Air takes the easiest way, and in a server that is through its empty memory sockets. This part fills one DDR4 socket, so that the lane resists the air at least as much as one with a module, 3.6 mm thick over its chips. It must fit the standard outline: 133.35 x 31.25 mm, a 1.4 mm edge, end notches for the latches centred 14.6 mm above the lower edge, and the key 5.6 mm off centre. From that lower edge, the socket body reaches 4 mm up, and neighbouring sockets are 9.2 mm apart. It must not touch the contacts with anything that conducts. Sixteen a server make 48,000 a year.

At 48,000 a year an injection moulding is the clear choice, and plastic cannot short the contacts. PC-ABS V0 resists fire as parts inside a server should.

The plate copies a module's outline, notches and key at 1.4 mm thickness, so it goes in one way round and the socket's own latches hold it. A bare plate would leave the lane more open than a module does. Three upright ribs and a bar along the top therefore bring the thickness to 6 mm. Between two blanks 3.2 mm of the 9.2 mm pitch stays open, against 5.6 mm between two modules.

The ribs start 7.25 mm above the lower edge, clear of the socket body, and the outer ones end 62 mm from the middle, clear of the latches. Everything is symmetrical about the middle plane, where the mould parts, so it needs no slides.

CAD program (OpenSCAD, mm):

```openscad
// DIMM blank.

$fn = 96;

DIMM_L = 133.35;
DIMM_H = 31.25;
DIMM_T = 1.4;
DIMM_NOTCH = 14.6;
SIDES = [1, -1];

module dimm_outline() {
    difference() {
        translate([0, DIMM_H / 2])
            square([DIMM_L, DIMM_H], center = true);
        side_notches();
        key_notch();
    }
}

module side_notches() {
    for (s = SIDES)
        translate([s * DIMM_L / 2, DIMM_NOTCH])
            square([4.2, 3], center = true);
}

module key_notch() {
    translate([5.6, 0])
        square([1.5, 8], center = true);
}

module top_rib() {
    translate([0, DIMM_H - 1.2 / 2])
        square([2 * 62, 1.2], center = true);
}

module ribs() {
    for (i = [-1:1])
        translate([i * 61.4, DIMM_H - 12])
            square([1.2, 24], center = true);
}

module blank() {
    linear_extrude(height = DIMM_T, center = true)
        dimm_outline();
    linear_extrude(height = 2 * 3, center = true)
        union() {
            top_rib();
            ribs();
        }
}

blank();
```
